Short strut that holds a brush bar in front of a carriage on a roof washer. Two struts share one bar.

- Datum: front face of the carriage's main tube, which is 63.5 mm high. The bar, 31.75 mm square, has its rear face 39.25 mm ahead. The undersides of bar and tube are level.
- The struts stand 263 mm apart.
- A socket tube runs across under both struts and touches them. Its front face is 19 mm ahead of the main tube.
- Brushes weighing 50 N hang 112 mm ahead of the main tube, 45 mm outside one strut. Allow three times that for jolts.
- One strut carries a plate on top with an M8 eye. The eye's shank reaches 3.5 mm below the strut's upper face, 19.6 mm from the main tube.
- All joints are welded all round. Wet service.
- 40 a year.

With the load outside the pair, the nearer strut takes more than all of it: 150 N x 308 / 263 = 176 N. If it also takes the whole lever of 112 mm, it sees 20 N m. The bar's own section, 31.75 mm square with a 2.5 mm wall, has a modulus of about 2,500 mm³, so the nominal stress stays under 10 MPa even at the holes. A hole's edge may see three times that, 30 MPa, still far below the 205 MPa at which 304 yields. Lighter tube would do, but the same size lines up with the bar above and below and gives an easy seam.

The strut is 304 tube sawn square at 39.25 mm.

Welding closes both ends, and the heated air must get out. A 9 mm hole in the middle of the upper wall lets it. In the strut under the eye, the same hole makes room for the tip of the M8 shank. Drilling all of them alike keeps it one part.

On the strut without the eye, the hole stays open to the sky, and without a drain up to 28 ml of water would collect inside. The carriage leans sideways with the roof, by about 20 degrees and to opposite hands on the left and right slopes. A single 6 mm drain in the middle of the lower wall would leave 0.8 ml standing in the low corner. So there are two, 9 mm to either side of the middle, and one of them is always low. They sit 29 mm from the main tube, which keeps their edges 7 mm clear of the socket tube. All of the struts have them too.

The part in CadQuery (millimetres):

```python
"""Bar stub. z runs ahead from the front face of the main tube, and +x is up."""

import cadquery as cq

CARRIAGE_TUBE_H = 31.75
FRONT_BAR_TUBE = w, h, wall = 31.75, 31.75, 2.5
CLEAR = {4: 4.5, 5: 5.5, 6: 6.6, 8: 9, 10: 11, 12: 12.5}
GIRDER_X = 97
GIRDER_FACE = GIRDER_X + CARRIAGE_TUBE_H / 2
FRONT_BAR_X = 168
STUB_LONG = FRONT_BAR_X - w / 2 - GIRDER_FACE
DRAIN_D, DRAIN_Z, DRAIN_Y = 6, 29, 9  # ahead of the socket tube, and one toward each lower corner, as the strut leans either way

bore = (
    cq.Workplane("XY")
    .rect(w - 2 * wall, h - 2 * wall)
    .extrude(STUB_LONG)
    .edges("|Z")
    .fillet(1)
)

stub = (
    cq.Workplane("XY")
    .rect(w, h)
    .extrude(STUB_LONG)
    .edges("|Z")
    .fillet(wall + 1)
    .cut(bore)
)

bolt_hole = (
    cq.Workplane("YZ", origin=(w / 2, 0, 0))
    .moveTo(0, STUB_LONG / 2)
    .circle(CLEAR[8] / 2)
    .extrude(-(wall + 0.5))
)
drains = (
    cq.Workplane("YZ", origin=(-w / 2, 0, 0))
    .pushPoints([(k * DRAIN_Y, DRAIN_Z) for k in (-1, 1)])
    .circle(DRAIN_D / 2)
    .extrude(wall + 0.5)
)

result = stub.cut(bolt_hole).cut(drains)
```
